A relay's smoked clear cover ends in a flat face, 34.5 mm square and 1.2 mm thick, that needs a plate on it. The plate frames a flag seen through the cover and keeps a test button captive. From the centre of the face, the flag shows at x = -9.4, y = 12.1 mm, over 2.8 x 1.7 mm.

The button, at x = 5, y = 11.9, is 2.6 mm across and stands 1.0 mm out of the face. Its 3.6 mm rim is pushed up against the plate by a spring with 1.5 N, all the time. The button must end up below the plate's surface, so that a palm can't press it. The cover has 1.5 mm holes at x = ±14, y = 0, and at x = 0 and 10, y = 11.9. Live parts come within 1.5 mm of the face's inner side. We make 300,000 a year.

With a constant 1.5 N lifting it, the plate mustn't creep away from the cover. It is moulded in flame-retardant polycarbonate, like a cover of that kind, so both grow alike with heat.

At 34.2 mm square it stays just inside the cover's edge. A thickness of 1.2 mm puts the button 0.2 mm below the surface. The button's hole is 2.9 mm, which lets it slide but stops the 3.6 mm rim. A window of 2.8 x 1.7 mm frames the flag.

Four 1.3 mm pegs go through the cover and are hot-staked inside. Two hold the sides. The other two stand 5 mm to each side of the button, right where the spring lifts, so the plate hardly bends there.

The staked heads are 2 mm across and only 0.7 mm high, which keeps about 0.8 mm to the live parts. The pegs are moulded straight, so the tool needs no slides.

The part in OpenSCAD (millimetres):

```openscad
// Top plate.

$fn = 96;

SIDE = 36;
WALL = 1.2;
CORNER_R = 0.8;
EDGE_R = 0.3;
PLATE = 34.2;
PLATE_T = 1.2;
PLATE_PEG_D = 1.3;
PLATE_PEG_Y = 14;
PLATE_HEAD_D = 2;
PLATE_HEAD_H = 0.7;
BUTTON_PEG_AT = 5;  // a further peg on each side of the test button holds the plate down against its spring
SIGHT_W = 2.8;  // window for the flag
SIGHT_H = 1.7;
SIGHT_Z = 30.1;
SIGHT_R = 0.4;
AXIS_Z = SIDE / 2;
PITCH = 10;
FLAG_Y = -9.4;
BUTTON_D = 2.6;
BUTTON_Z = 29.9;
PLATE_PEGS = [
    for (s = [1, -1])
        each [[s * PLATE_PEG_Y, 0], [PITCH / 2 + s * BUTTON_PEG_AT, BUTTON_Z - AXIS_Z]]
];
eps = 0.01;

// The length of shank that is upset into a head.
function stud_length(head_d, head_h, d) = head_h * pow(head_d / d, 2);

staked = true;

module sight() {
    translate([FLAG_Y, SIGHT_Z - AXIS_Z, -eps])
        linear_extrude(PLATE_T + 2 * eps)
            offset(r = SIGHT_R)
                square([SIGHT_W - 2 * SIGHT_R, SIGHT_H - 2 * SIGHT_R], center = true);
}

module button_hole() {
    translate([PITCH / 2, BUTTON_Z - AXIS_Z, -eps])
        cylinder(d = BUTTON_D + 0.3, h = PLATE_T + 2 * eps);
}

module pegs() {
    // a staked shank ends inside its head
    length = WALL + (staked ? PLATE_HEAD_H / 2 : stud_length(PLATE_HEAD_D, PLATE_HEAD_H, PLATE_PEG_D));
    for (p = PLATE_PEGS)
        translate([p[0], p[1], -length])
            cylinder(d = PLATE_PEG_D, h = length + eps);
}

module heads() {
    for (p = PLATE_PEGS)
        translate([p[0], p[1], -WALL - PLATE_HEAD_H])
            cylinder(d = PLATE_HEAD_D, h = PLATE_HEAD_H);
}

// A round post with its top edge filleted.
module corner() {
    rotate_extrude()
        polygon(concat(
            [[0, 0], [CORNER_R, 0]],
            [for (i = [0 : 24])
                let (a = i * 90 / 24)
                [CORNER_R - EDGE_R + EDGE_R * cos(a), PLATE_T - EDGE_R + EDGE_R * sin(a)]],
            [[0, PLATE_T]]
        ));
}

module blank() {
    at = PLATE / 2 - CORNER_R;
    hull()
        for (x = [-at, at], y = [-at, at])
            translate([x, y, 0])
                corner();
}

module plate() {
    difference() {
        blank();
        sight();
        button_hole();
    }
    pegs();
    if (staked)
        heads();
}

plate();
```
